The owner of a robotic mower sets one of nine cutting heights with this knob, 36 degrees apart, often with wet hands. Heights count from the lid's flat top. The spindle, 12 mm across with a 1.5 mm flat, narrows from 5 mm up by 0.6 degrees a side, to 11.84 mm across, and ends at 12.5 mm with an M4 thread and a gate mark up to 0.8 mm high; a clip lies round it up to 4.9 mm. A sprung ball of 5 mm pushes up with 6.5 N at 27.5 mm radius, its centre at 3 mm, and can sink by 1.5 mm. Its housing is 9.6 mm wide along the circle, 8.2 mm across it and 3.8 mm high. A scale ring begins at 36 mm radius. A stuck-on pointer, 1.2 mm thick and 46 mm across, hides the screw. At the highest setting it points to the mower's nose, and the spindle's flat faces the ball, on the tail's side; from there the knob turns clockwise to the lowest. The spindle turns back with up to 0.07 N m, and a strong hand gives 3 N m at the ends. Sun and rain; 20,000 a year.

Wet fingers want diameter, so I go to 70 mm, just inside the scale, with 40 flutes round a hollow cap 22 mm high. ASA stands the sun.

A thin ring under the roof runs over the ball, with nine notches. The ball enters each by 1 mm and meets its edge at a slope of about 1.3, so a click takes 6.5 x 1.3 x 27.5 = 230 N mm. That is three times what the spindle turns back with, and about 7 N at the rim.

Where the ring has no notches, it reaches lower and strikes the ball's housing at both ends of the range. A hand's 3 N m then goes straight into the lid as 110 N, on about 5 mm² or 20 MPa, and not through the spindle's flat.

The hub ends above the clip, and a pocket in the roof of its bore clears the gate mark. The pointer lies in a recess of its own shape, which also sets its direction. Two plates mould it all.

The model, in build123d:

```python
"""Dial, at the highest setting. The lid's flat top is z = 195, and x points to the mower's tail."""

import math
from build123d import *

CUT = Mode.SUBTRACT
SIDES = (-1, 1)
DRAFT, SEAT_L = 1, 7.5  # degrees, and how far the spindle reaches into the hub
GATE_ROOM = 0.8
CORNER_R = 1
CONSOLE_Z = 195
DIAL_D, DIAL_Z, DIAL_H, DIAL_FLUTES, DIAL_STEP, DIAL_MARKS = 70, 198, 22, 40, 36, 9
DIAL_TURN = DIAL_STEP * (DIAL_MARKS - 1)
CAP_R = 23
JOURNAL_D, JOURNAL_Z = 12, 200
SPINDLE_TOP = JOURNAL_Z + SEAT_L
SPINDLE_GATE_X = -3.9  # the gate mark on the spindle's end; the dial has a pocket over it
DETENT_R = 27.5
DETENT_D = 5
DETENT_Z = 198
DETENT_CHEEK = 4.8


def outline(points, plane=Plane.XY, radius=0):
    """A polygon as a sketch, with rounded corners if a radius is given."""
    if sum(a[0] * b[1] - a[1] * b[0] for a, b in zip(points, [*points[1:], points[0]])) < 0:
        points = points[::-1]
    with BuildSketch(plane) as sketch:
        Polygon(*points, align=None)
        if radius:
            fillet(sketch.vertices(), radius)
    return sketch.sketch


def turned(profile, x=0, y=0):
    """The solid that a profile of (r, z) makes about an upright axis."""
    return Pos(x, y) * Solid.revolve(outline(profile, Plane.XZ).face(), 360, Axis.Z)


def peg(x, y, z0, z1, d, draft=DRAFT):
    """A round boss or core pin, d across at z0, that narrows by its draft toward z1."""
    plane, length = Plane((x, y, z0), x_dir=(1, 0, 0), z_dir=(0, 0, z1 - z0)), abs(z1 - z0)
    if not draft:
        return Solid.make_cylinder(d / 2, length, plane)
    return Solid.make_cone(d / 2, d / 2 - length * math.tan(math.radians(draft)), length, plane)


def rod(start, way, length, d):
    return Solid.make_cylinder(d / 2, length, Plane(start, z_dir=way))


def prism(sketch, *way):
    return Solid.extrude(sketch.face(), way)


def polar(shape, count, start=0):
    return [Rot(Z=start + 360 * k / count) * shape for k in range(count)]


def inside_corners(part, *levels):
    """The edges at which two faces meet in a hollow corner; with levels, only those that lie flat at one of these heights."""
    sides = {}
    for face in part.faces():
        for edge in face.edges():
            sides.setdefault(edge, []).append(face)

    def level(edge):
        return not levels or any(all(abs(v.Z - z) < 0.01 for v in edge.vertices()) for z in levels)

    def hollow(edge, first, second):
        middle = edge @ 0.5
        return first.normal_at(middle).cross(second.normal_at(middle)).dot(edge % 0.5) < -0.4
    return ShapeList(edge for edge, faces in sides.items() if len(faces) == 2 and level(edge) and hollow(edge, *faces))


def d_line(d, flat, z):
    """The section of a shaft or bore with one flat, which lies toward +x."""
    ends = [(flat - d / 2, s * math.sqrt(flat * (d - flat)), z) for s in SIDES]
    return Wire([Edge.make_three_point_arc(ends[1], (-d / 2, 0, z), ends[0]), Edge.make_line(*ends)])


def d_shape(d, flat, z0, z1, draft=0.6):
    less = 2 * (z1 - z0) * math.tan(math.radians(draft))
    return Solid.make_loft([d_line(d, flat, z0), d_line(d - less, flat - less, z1)], ruled=True)


def cap_outline():
    """The pointer: half a disc, and an arrow toward the nose. Each corner is x, y, radius."""
    half = [(CAP_R, CAP_R, CAP_R), (-3, CAP_R, 0.5), (-3, 12, 0.5), (-7, 11, 0.5), (-7, 8, 0.5)]
    return [*half, (1 - CAP_R, 0, 1), *((x, -y, r) for x, y, r in half[::-1])]


def cap_shape(z, grow, height):
    corners = cap_outline()
    with BuildSketch(Plane.XY.offset(z)) as sketch:
        add(outline([(x, y) for x, y, _ in corners]))
        for x, y, r in corners:
            fillet(sketch.vertices().sort_by_distance((x, y))[0], r - 0.01)
        if grow:
            offset(amount=grow)
    return prism(sketch.sketch, 0, 0, height)


r, top, roof = DIAL_D / 2, DIAL_Z + DIAL_H, DIAL_Z + DIAL_H - 3.4
notch_z, half = DETENT_Z - 0.1, math.radians(180 - DIAL_TURN / 2)
apex = (DETENT_CHEEK - 0.02) / math.sin(half)
unused_arc = Rot(Z=-math.degrees(half)) * prism(outline([(apex, 0), *((apex + r, s * r * math.tan(half)) for s in SIDES)], Plane.XY.offset(CONSOLE_Z)), 0, 0, 10)
with BuildPart() as dial:
    revolve(outline([(0, top - 0.5), (24, top - 0.5), (24.5, top), (r - 3, top), (r - 0.7, top - 1.6), (r, DIAL_Z), (r - 3.2, DIAL_Z), (r - 3.8, roof), (0, roof)], Plane.XZ), Axis.Z)
    flute = Solid.make_loft([Wire.make_circle(1.3, Plane((x, 0, z))) for x, z in ((r + 0.3, DIAL_Z - 1), (r - 0.5, top + 1))])
    add(polar(flute, DIAL_FLUTES, 180 / DIAL_FLUTES), mode=CUT)
    add(cap_shape(top - 1.5, 0.2, 2), mode=CUT)
    # hub, and the detent ring, which reaches down as the end stop where it has no notches
    add(peg(0, 0, JOURNAL_Z, roof + 1, 16.4, -0.6))
    add(unused_arc & turned([(DETENT_R - 0.85, CONSOLE_Z + 0.7), (DETENT_R + 0.85, CONSOLE_Z + 0.7), (DETENT_R + 0.9, DETENT_Z + 1.5), (DETENT_R - 0.9, DETENT_Z + 1.5)]))
    add(turned([(DETENT_R - 0.9, DETENT_Z + 1.5), (DETENT_R + 0.9, DETENT_Z + 1.5), (DETENT_R + 1.2, roof + 1), (DETENT_R - 1.2, roof + 1)]))
    fillet(inside_corners(dial.part, roof), CORNER_R)
    add([Rot(Z=k * DIAL_STEP) * rod((DETENT_R - 2, 0, notch_z), (1, 0, 0), 4, DETENT_D + 0.2) for k in range(DIAL_MARKS)], mode=CUT)
    add([d_shape(JOURNAL_D + 0.12, JOURNAL_D - 1.38, JOURNAL_Z, SPINDLE_TOP), peg(0, 0, SPINDLE_TOP, top, 4.4, 0), peg(0, 0, SPINDLE_TOP + 2.5, top, 10.4, -DRAFT)], mode=CUT)
    add(peg(SPINDLE_GATE_X, 0, SPINDLE_TOP, SPINDLE_TOP + GATE_ROOM, 3.8), mode=CUT)

result = dial.part
```
